- Curtain across the front of a road sweeper's suction mouth. It keeps the air stream low, yet lets litter in.
- Datum: road surface, middle of the mouth.
- Mouth: 510 mm wide, its roof's underside 78 mm up. Its side walls, of 2 mm steel, stand 506 mm apart inside and reach down to 38 mm above the road. Their front edges are 4.5 mm behind the curtain. Between them two upright steel wings, with rubber skirts below, lead litter to the middle. They start 11 mm behind the curtain, 240 mm left and right, and slant back to 59 mm behind it at 171 mm left and right.
- Mounting face: an upright steel lip with four M5 screws, 93 mm up, at 90 and 225 mm left and right. A clamping strip goes over the curtain.
- Hinge parts begin 112 mm up.
- About 0.25 m³/s of air must enter beneath.
- Drinks cans of 66 mm must pass at up to 8 km/h and leave the curtain whole.
- Sun, rain, oil drips, 0 to 40 °C. It wears, so fitters replace it.
- Yearly need: 50, plus spares.

A can has to push through without lifting the whole curtain. Five slits, 85 mm apart and 2 mm wide, divide it into six fingers, so only those that are hit give way. The slits end 80 mm above the road, just over the mouth's roof. A finger folded back under the roof takes 3 mm of the 78 mm opening, so at the four middle fingers 75 mm are free for a can of 66 mm.

The side walls leave only 506 mm between them, so in a curtain as wide as the mouth, 510 mm, each end finger would catch on a wall by 2 mm. The curtain is therefore 502 mm wide, which leaves 2 mm free at each side. At square slit ends tears would start in the corners as cans bend the fingers, so each slit ends in a punched 4 mm hole, centred 80 mm above the road.

Even so, the two end fingers can't fold back under the roof: they are 64 mm long, and the wings stand 11 to 59 mm behind them. A can that comes in there has to press its finger against the wing and slide inward along it. Whether cans do so at 8 km/h and leave the end fingers whole is still to be tested.

EPDM stands sun and rain, but mineral oil swells and softens it, so it misses the brief's oil drips. The curtain is made of chloroprene rubber (CR) instead, which stands all three. At 3 mm it bends easily and still hangs straight. It is cut flat from sheet with its four 5.5 mm holes, so a spare is cheap.

The hem hangs 16 mm above the road, which leaves an inlet of 502 × 16 mm and speeds of up to 31 m/s. Air at that speed also lifts soft fingers, so the true gap at full suction has to be measured. The upper edge stops 9 mm over the screws, clear of the hinge parts.

The part in build123d (millimetres):

```python
"""Front flap, of chloroprene rubber (CR). Slit into fingers, which a can or a bottle pushes aside.
The origin is in the middle of the screw row, 93 mm above the road; y runs up and z through the thickness."""

from math import acos, sin, tan
from build123d import *

MOUTH_SIZE = (510, 256)
SKIRT_SCREWS = (-225, -90, 90, 225)
FLAP_SCREW_Z, FLAP_HEM, FLAP_T, FLAP_FINGER = 93, 16, 3, 85
FLAP_W, SLIT_HOLE = 502, 4  # 2 free at each side wall of the mouth; a round end keeps a slit from tearing
ADD = Mode.ADD
CUT = Mode.SUBTRACT


def plan(z=0):
    """Sketch plane (x, y); depth runs along z."""
    return Plane.XY.offset(z)


def outline(corners):
    """A face from corners (u, v) or (u, v, radius)."""
    points, runs = [Vector(c[0], c[1]) for c in corners], []
    for k, corner in enumerate(corners):
        here = points[k]
        if len(corner) < 3 or not corner[2]:
            runs.append([here])
            continue
        back, on = (points[k - 1] - here).normalized(), (points[(k + 1) % len(points)] - here).normalized()
        half = acos(back.dot(on)) / 2
        reach, rise = corner[2] / tan(half), corner[2] / sin(half) - corner[2]
        runs.append([here + back * reach, here + (back + on).normalized() * rise, here + on * reach])
    edges = []
    for run, following in zip(runs, runs[1:] + runs[:1]):
        if len(run) == 3:
            edges.append(Edge.make_three_point_arc(*run))
        if (run[-1] - following[0]).length > 1e-6:
            edges.append(Edge.make_line(run[-1], following[0]))
    return Face(Wire(edges))


def span(u0, u1, v0, v1, radius=0):
    return [(u0, v0, radius), (u1, v0, radius), (u1, v1, radius), (u0, v1, radius)]


def pad(plane, corners, depth, mode=ADD):
    """Extrudes an outline."""
    extrude(plane * outline(corners), depth, dir=plane.z_dir, mode=mode)


def boss(plane, centres, diameter, depth, mode=ADD):
    """Extrudes circles."""
    extrude([plane * Pos(u, v) * Face(Wire.make_circle(diameter / 2)) for u, v in centres], depth, dir=plane.z_dir, mode=mode)


def holes(plane, centres, diameter, depth):
    boss(plane, centres, diameter, depth, CUT)


CLEAR = {3: 3.4, 4: 4.5, 5: 5.5, 6: 6.6, 8: 9, 10: 11, 12: 13}


def make_plate(corners, thickness, *drilling, windows=()):
    """A flat plate about its middle plane; drilling is (centres, diameter) pairs."""
    face = plan(-thickness / 2)
    with BuildPart() as plate:
        pad(face, corners, thickness)
        for centres, diameter in drilling:
            holes(face, centres, diameter, thickness)
        for window in windows:
            pad(face, window, thickness, CUT)
    return plate.part


def screwed_strip(length, drop, places, thickness):
    return make_plate(span(-length / 2, length / 2, -drop, 9, 3), thickness, ([(u, 0) for u in places], CLEAR[5]))


half, drop = MOUTH_SIZE[0] // 2, FLAP_SCREW_Z - FLAP_HEM
with BuildPart() as flap:
    add(screwed_strip(FLAP_W, drop, SKIRT_SCREWS, FLAP_T))
    for u in range(FLAP_FINGER - half, half, FLAP_FINGER):
        pad(plan(-FLAP_T), span(u - 1, u + 1, -drop, -13), 2 * FLAP_T, CUT)
        holes(plan(-FLAP_T), [(u, -13)], SLIT_HOLE, 2 * FLAP_T)

result = flap.part
```
